- Brings the drive from a gear into the front end of a crushing roller. All distances run forward from the middle of the roller.
- Roller: aluminium, front face at 109.7 mm, with a blind seat 15.97 mm in diameter and 46 mm deep. The shaft must stay fast in it.
- Bearing: plastic, bore 16.3 mm, from 110 to 130 mm.
- Gear: nylon, bore 16.1 mm, from 131 to 155 mm. It takes its torque from a 5 x 40 mm cross pin centred at 138.7 mm, and has to be kept from sliding off forward.
- A guard stands at 174.5 mm.
- Jam: 30 N·m, with 775 N across the shaft at the gear's middle, 143 mm.
- Juice and hosing; the gear must come off for service.
- 3,000 a year.

I start from 16 mm bright-drawn 304 bar, because its surface can run in the bearing as bought. The shaft is 94.3 mm long: 45 mm sits in the roller, and 4 mm stands out past the gear. The seated length is knurled and pressed in, which needs no screw or key where juice could collect.

A 5.1 mm cross hole lets the pin slip in by hand, and the gear then traps it. In a jam each side of the pin carries 30 / (2 x 0.008) = 1,875 N, or 95 MPa in shear.

A groove 1.1 mm wide, cut to 15.2 mm diameter at the gear's front face, takes a standard circlip. It weakens only the end, beyond the torque.

The gear's middle is 23 mm from the bearing's. That bends the shaft with 775 x 0.023 = 17.8 N·m, or 44 MPa. Both ends have 1 mm chamfers to lead into seat and gear.

The model, in FreeCAD:

```python
"""Idler shaft."""

import FreeCAD as App
import Part
from FreeCAD import Vector

SHAFT_D = 16
NECK_Y = 109.7
SEAT_L = 45
SEAT_Y = NECK_Y - SEAT_L
PIN_D, DOWEL_HOLE = 5, 5.1  # the gears' dowel pins ISO 8734 slip in
CLIP_GROOVE_D, CLIP_GROOVE_W = 15.2, 1.1  # for a circlip DIN 471 16 x 1
ROLLER_GEAR_L = 24
GEAR_WEB = 3.2
GEAR_PLAY = 0.2
INNER_GEAR_Y = 131
OUTER_GEAR_Y = INNER_GEAR_Y + ROLLER_GEAR_L
INNER_PIN = INNER_GEAR_Y + (ROLLER_GEAR_L - GEAR_WEB - PIN_D) / 2 - GEAR_PLAY
IDLER_FRONT = OUTER_GEAR_Y + 4
back = SEAT_Y
front = IDLER_FRONT
grooves = [OUTER_GEAR_Y]
pins = [INNER_PIN]

bar = Part.makeCylinder(SHAFT_D / 2, front - back, Vector(0, 0, back))
bar = bar.makeChamfer(1, [e for e in bar.Edges if isinstance(e.Curve, Part.Circle)])

for z in grooves:
    ring = Part.makeCylinder(SHAFT_D, CLIP_GROOVE_W, Vector(0, 0, z))
    core = Part.makeCylinder(CLIP_GROOVE_D / 2, CLIP_GROOVE_W, Vector(0, 0, z))
    bar = bar.cut(ring.cut(core))

for z in pins:
    bar = bar.cut(
        Part.makeCylinder(
            DOWEL_HOLE / 2, 2 * SHAFT_D, Vector(-SHAFT_D, 0, z), Vector(1, 0, 0)
        )
    )

result = bar
Part.show(result)
```
